This is one side of a robot's forearm. From the elbow axis, x runs to the wrist and y to the top edge. The wrist bush needs a 13.5 mm seat at (190, 0). A 41 mm cord pulley sits outside on the elbow axis, with a 10 mm pilot, three M3 screws at 13 mm radius (60, 180, 300 degrees) and two 3 mm dowels (120, 240 degrees). It brings up to 4.3 N m. A brace takes 3 mm rivets at (38, 19), (82, -10), (104, -10) and (151, 14). Cord fittings need M3 at (34, -12), M2.5 at (108, -19) and a flush M2.5 stud at (104, 17.5). Two tie bars lie under the top edge, 22 and 167 mm along its straight part, with M2.5 screws 5.8 mm in from the outer face. The upper arm's plate is 9 mm outside. Light weight matters. 100 a year, indoors.

The motors lift this plate, so it is aluminium 5052, 1.52 mm thick, laser-cut with one fold. Its outline is two round ends joined by tangents. The 30 mm elbow radius leaves 9.5 mm round the pulley, and the 19.5 mm wrist radius leaves nearly 13 mm round the bush seat.

The top edge folds inward. This stiffens the thin sheet sideways and gives the tie bars a face to screw to. The flange is 8.5 mm deep: its bend ends at 3 mm, so a 5 mm screw head centred at 5.8 mm lies on the flat. Relief slots end the fold before the round ends.

The dowels take the pulley's torque. At 4.3 / 0.026 = 165 N each, the sheet's edge sees 36 MPa. The bearing seats are reamed after folding. The one-sided pull of the bend would also spoil the tie screws' 2.7 mm holes, which start only 1.4 mm from it, so these are drilled after folding too. The dowel holes are reamed last, through plate and pulley together, with the pulley centred on its pilot and screwed on.

The part in build123d (millimetres):

```python
"""Left forearm plate."""

from math import acos, asin, cos, degrees, radians, sin
from build123d import *

SHEET = 1.52  # aluminium of base, shoulder and links, bent on a radius of one thickness
M3_CLEAR = 3.4
DOWEL_HOLE = 2.98
STUD_HOLE = 2.5
RIVET_HOLE = 3.1
ELBOW_CORD_R = 19
GEAR_SCREW_R = 18
LINK = 190
RELIEF = 1.6
FORE_OUT, FORE_R, FORE_END_R, FORE_FLANGE, FORE_FLANGE_RUN = 24, 30, 19.5, 8.5, (14, 175)
FORE_RIVETS = ((38, 19), (82, -10), (104, -10), (151, 14))
TIE_AT = (22, 167)
TIE_SCREW_PITCH = 36.4
TIE_HOLE = 2.7
ELBOW_PILOT = 10
ELBOW_SCREW_R = 13
JOCKEY_AT = (104, 17.5)
TENSIONER_AT = (108, -ELBOW_CORD_R)  # both plates have this hole; the right one's stays empty
CORD_POST_AT = (34, -12)
WRIST_BUSH_D = 13.5


def polar(r, angle, about=(0, 0)):
    return (about[0] + r * cos(radians(angle)), about[1] + r * sin(radians(angle)))


def taper(r0, r1):
    """Angle at which a link's edges close in."""
    return degrees(asin((r0 - r1) / LINK))


def edge_frame(r0, r1, side):
    """On a link's top (1) or bottom (-1) edge, where it leaves the first round end: X along the edge."""
    return Rot(0, 0, -side * taper(r0, r1)) * Pos(0, side * r0)


GEAR_DOWELS, ELBOW_DOWELS = ([polar(r, angle) for angle in (120, 240)] for r in (GEAR_SCREW_R, ELBOW_SCREW_R))


def fold(rise, t=SHEET, r=SHEET):
    """Section of a square flange: the bend starts at the origin, on the sheet's outer face, runs out along X and rises along Y."""
    with BuildSketch() as section:
        with Locations((0, r + t)):
            Circle(r + t)
            Circle(r, mode=Mode.SUBTRACT)
        Rectangle(r + t, r + t, align=Align.MIN, mode=Mode.INTERSECT)
        with Locations((r, r + t)):
            Rectangle(t, rise - r - t, align=Align.MIN)
    return section.sketch


def flange_section(start, outward, up, rise, t=SHEET, r=SHEET):
    return Plane(start, x_dir=outward, z_dir=Vector(outward).cross(Vector(up))) * fold(rise, t, r)


def stadium(r0, r1, length):
    """Two round ends along X and the tangents between them."""
    side = degrees(acos((r0 - r1) / length))
    with BuildSketch() as outline:
        with BuildLine():
            first = ThreePointArc(polar(r0, side), (-r0, 0), polar(r0, -side))
            last = ThreePointArc(polar(r1, -side, (length, 0)), (length + r1, 0), polar(r1, side, (length, 0)))
            Line(first @ 1, last @ 0)
            Line(last @ 1, first @ 0)
        make_face()
    return outline.sketch


def link_plate(r0, r1, side, run, flange, inward, holes):
    """The outer face lies on Z = 0; the sheet and its flange, on the top (1) or bottom (-1) edge, go to the side of Z named by inward."""
    edge, bend = edge_frame(r0, r1, side), 2 * SHEET
    with BuildPart() as plate:
        with BuildSketch():
            add(stadium(r0, r1, LINK))
            with Locations(edge):
                with Locations((sum(run) / 2, 0)):
                    Rectangle(run[1] - run[0], 2 * bend, mode=Mode.SUBTRACT)
                with Locations((run[0] - RELIEF / 2, 0), (run[1] + RELIEF / 2, 0)):
                    SlotCenterToCenter(2 * bend, RELIEF, rotation=90, mode=Mode.SUBTRACT)
            for d, places in holes:
                with Locations(*places):
                    Circle(d / 2, mode=Mode.SUBTRACT)
        extrude(amount=inward * SHEET)
        extrude(edge * flange_section((run[0], -side * bend, 0), (0, side, 0), (0, 0, inward), flange), run[1] - run[0], dir=edge.x_axis.direction)
    return plate.part


ELBOW_SCREWS = [polar(ELBOW_SCREW_R, 60 + 120 * k) for k in range(3)]


def fore_plate(inward, *holes):
    with BuildPart() as plate:
        add(link_plate(FORE_R, FORE_END_R, 1, FORE_FLANGE_RUN, FORE_FLANGE, inward,
                       [(ELBOW_PILOT, [(0, 0)]), (WRIST_BUSH_D, [(LINK, 0)]), (RIVET_HOLE, FORE_RIVETS), (STUD_HOLE, [JOCKEY_AT]), (TIE_HOLE, [TENSIONER_AT]), *holes]))
        with Locations(edge_frame(FORE_R, FORE_END_R, 1)):
            with Locations(*[Location((u, 0, inward * (FORE_OUT - TIE_SCREW_PITCH / 2)), (-90, 0, 0)) for u in TIE_AT]):
                Hole(TIE_HOLE / 2, SHEET)
    return plate.part


result = fore_plate(1, (M3_CLEAR, [*ELBOW_SCREWS, CORD_POST_AT]), (DOWEL_HOLE, ELBOW_DOWELS))
```
